The folding tail of a survey submersible swings on two of these, by hand, a few times a day and often wet with sea water. Each passes through an arm 12 mm thick, fitted with two plastic bushes of 6 mm bore, each 6 mm long with a flange that adds 1 mm on its face, and then through a fixed lug 8 mm thick with a 6 mm reamed hole. The arm's face stands 1.5 mm from the lug, and welding can shift it by half a millimetre either way. There is 50 mm of free room on the arm's side to get it in. When someone leans on a wing tip it takes about 600 N across its axis. Yearly need: ten.

Bores of 6 mm fix the diameter, so the pin is turned to 5.95 mm for a free fit. The load comes through the bush beside the lug, whose middle lies at most 4 mm from the lug's face, so 600 N bends the pin there with 2.4 N m. On a section modulus of 20.7 mm³ that is 116 MPa, below the roughly 205 MPa yield of annealed 316 stainless. The steel is chosen for the sea water.

A 10 mm head, 2 mm thick, stops it on the arm's side. Beyond the lug a groove of 5 mm diameter takes a standard spring clip, so the tail comes off without a press. The groove lies outside the lug, where the pin carries no bending.

From head to clip there are 23 mm for a 22 mm stack. The spare millimetre is the half on each side of the arm that the welding needs. A chamfered end helps it find the bushes.

The model, in CadQuery:

```python
"""Hinge pin. z = 0 under its head; the groove takes a DIN 6799 clip."""

import cadquery as cq

BOOM_T = 12
LUG_T = 8
LUG_PLAY = 1.5
HINGE_D = 6
HINGE_HEAD = (10, 2)
CLIP_GROOVE = (5, 0.8)

HINGE_GRIP = BOOM_T + LUG_T + 2 * LUG_PLAY  # from head to clip: 0.5 of play on each side of a boom takes up the welding
HINGE_PIN_R, HINGE_PIN_L = HINGE_D / 2 - 0.025, HINGE_GRIP + CLIP_GROOVE[1] + 1.5

pin = (
    cq.Workplane("XY")
    .circle(HINGE_PIN_R)
    .extrude(HINGE_PIN_L)
    .faces(">Z")
    .chamfer(0.5)
    .union(cq.Workplane("XY").circle(HINGE_HEAD[0] / 2).extrude(-HINGE_HEAD[1]))
)

groove = (
    cq.Workplane("XY", origin=(0, 0, HINGE_GRIP))
    .circle(HINGE_D / 2)
    .circle(CLIP_GROOVE[0] / 2)
    .extrude(CLIP_GROOVE[1])
)

result = pin.cut(groove)
```
